- One of two folding blades on a drone rotor that turns anticlockwise seen from above.
- Datum: the rotor axis. The blade swings on a fixed 12 mm bush, 48 mm out and parallel to the axis.
- Two hub plates leave 14 mm along the bush. Friction washers and a spring take 3 mm of it.
- The hub's round middle reaches 28 mm from the axis. The blade must swing past it by 110 degrees each way.
- A neighbouring rotor limits the swept radius to 700 mm.
- Rated speed 2,000 rpm. Lift per blade is 60 N in hover, and 120 N if the partner rotor stops.
- Rain, crop chemicals, sun and dust.
- 240,000 a year.

At this number a twisted blade has to come out of a mould with only its pivot hole left to drill, so I use glass-filled nylon, PA6-GF30. The tip is at 686 mm. The chord grows to 96 mm and falls to 20 at the tip, and the pitch falls from 21 to 7 degrees because the outer part moves faster.

The root fills the 11 mm that the washers leave. Its eye is 38 mm across, which clears the hub's middle by 1 mm, and a 12.2 mm hole runs on the bush. Solid, a root this thick would sink and hold voids. Five slots, 4.4 mm wide, core it from below and leave a 4 mm skin on ribs.

I estimate 270 g, centred 333 mm from the axis. At 2,000 rpm it pulls 0.27 x 0.333 x 209² = 3.9 kN. Over some 220 mm² of cored neck that is 18 MPa. Bending comes on top and needs a fatigue test. A 2 degree upward cone lets that pull offset part of the lift's bending.

CAD program (CadQuery, mm):

```python
"""Blade CCW. The origin is on the pivot's axis, 48 mm from the rotor's, halfway up the root; x points to the tip and z up."""

import math
import cadquery as cq

SIDES = (1, -1)
PROPELLER_D = 1372
PIVOT_R = 48
BLADE_EYE = 38
BLADE_ROOT = 11
BLADE_BUSH = 12
BLADE_ROWS = [*((x, 33, 0, 10.6, 0) for x in (0, 7, 14, 20)), (29, 34.5, 2, 11, 0), (44, 41, 8, 12.8, 0),
              (70, 58, 17, 12, -2), (105, 80, 21, 8.6, -5), (150, 93, 20, 6, -7), (210, 96, 17, 5.8, -8),
              (290, 90, 14, 5.8, -7), (380, 78, 11, 5.7, -5), (470, 64, 9, 5.6, -4), (545, 50, 8, 5.2, -5), (600, 37, 7, 4.2, -8), (PROPELLER_D / 2 - PIVOT_R, 20, 7, 2.4, -14)]
BLADE_SLOTS = [(9, 6.5, 112), (0, 8.5, 130), (-9, 6.5, 138), (-18, 26, 138), (-27, 60, 130)]
BLADE_SKIN, SLOT_W, SLOT_BEND, SLOT_CURVE, SLOT_SWEEP, EYE_CORE_R, EYE_CORE_D = 4, 4.4, 26, 100, 11, 12.8, 4.8
BLADE_CONE = 2


def sin(degrees):
    return math.sin(math.radians(degrees))


def cos(degrees):
    return math.cos(math.radians(degrees))


def tan(degrees):
    return math.tan(math.radians(degrees))


def blade_curves(row):
    """The back and the face of one section, from the leading edge to the trailing edge."""
    x, chord, pitch, thick, lead = row
    curves, rise = [], max(x - BLADE_EYE / 2 - 1, 0) * tan(BLADE_CONE)
    foil = min(pitch / 7, 1)  # 0 in the flat neck, 1 in the aerofoil
    for side in SIDES:
        points = []
        for angle in range(0, 181, 20):
            u = chord / 2 * cos(angle)
            camber, fullness = 0.04 * chord * foil * sin(angle) ** 2, 1 + (1 - foil) * 0.5 * cos(angle) ** 2
            half = thick / 2 * sin(angle) * fullness * (1 + foil * (0.35 * cos(angle) - 0.07))
            points.append(cq.Vector(x, lead + u * cos(pitch), rise + u * sin(pitch) + camber + side * half))
        curves.append(cq.Edge.makeSpline(points, parameters=list(range(len(points)))))
    return curves


def blade_eye():
    r, h = BLADE_EYE / 2, BLADE_ROOT / 2
    profile = [(0, -h), (r - 0.1, -h), (r, 0), (r - 0.1, h), (0, h)]
    return (
        cq.Workplane("XZ")
        .polyline(profile)
        .close()
        .revolve(360, (0, 0, 0), (0, 1, 0))
        .rotate((0, 0, 0), (0, 0, 1), 180)
    )


def blade_loft():
    return cq.Workplane(obj=cq.Solid.makeLoft([cq.Wire.assembleEdges(blade_curves(row)) for row in BLADE_ROWS]))


def blade_slot(lead, start, end):
    line = [(x, lead + max(x - SLOT_BEND, 0) * tan(SLOT_SWEEP)) for x in sorted({start, max(start, SLOT_BEND), end})]
    points = [(x, y - s * SLOT_W / 2) for s in SIDES for x, y in line[::s]]
    slot = cq.Sketch().polygon([*points, points[0]])
    if start < SLOT_BEND:
        slot = slot.vertices("not(<X or >X)").fillet(SLOT_CURVE).reset()
    return slot.vertices("<X or >X").fillet(2).reset()


def blade_cores(loft):
    """They leave the back as an even skin on ribs."""
    low = -BLADE_ROOT / 2 - BLADE_SKIN
    slots = (
        cq.Workplane(origin=(0, 0, 2 * low))
        .placeSketch(*[blade_slot(*slot) for slot in BLADE_SLOTS])
        .extrude(-4 * low, taper=0.6)
        .intersect(loft.translate((0, 0, -BLADE_SKIN)))
    )
    pins = (
        cq.Workplane(origin=(0, 0, low))
        .polarArray(EYE_CORE_R, 2.5 * 360 / 11, 6 * 360 / 11, 7)
        .circle(EYE_CORE_D / 2)
        .extrude(BLADE_ROOT / 2 - BLADE_SKIN - low, taper=0.6)
    )
    return slots, pins


def make_blade():
    loft = blade_loft()
    slots, pins = blade_cores(loft)
    pivot_hole = cq.Workplane().circle((BLADE_BUSH + 0.2) / 2).extrude(BLADE_ROOT, both=True)
    return loft.union(blade_eye()).cut(slots).cut(pins).cut(pivot_hole)


result = make_blade()
```
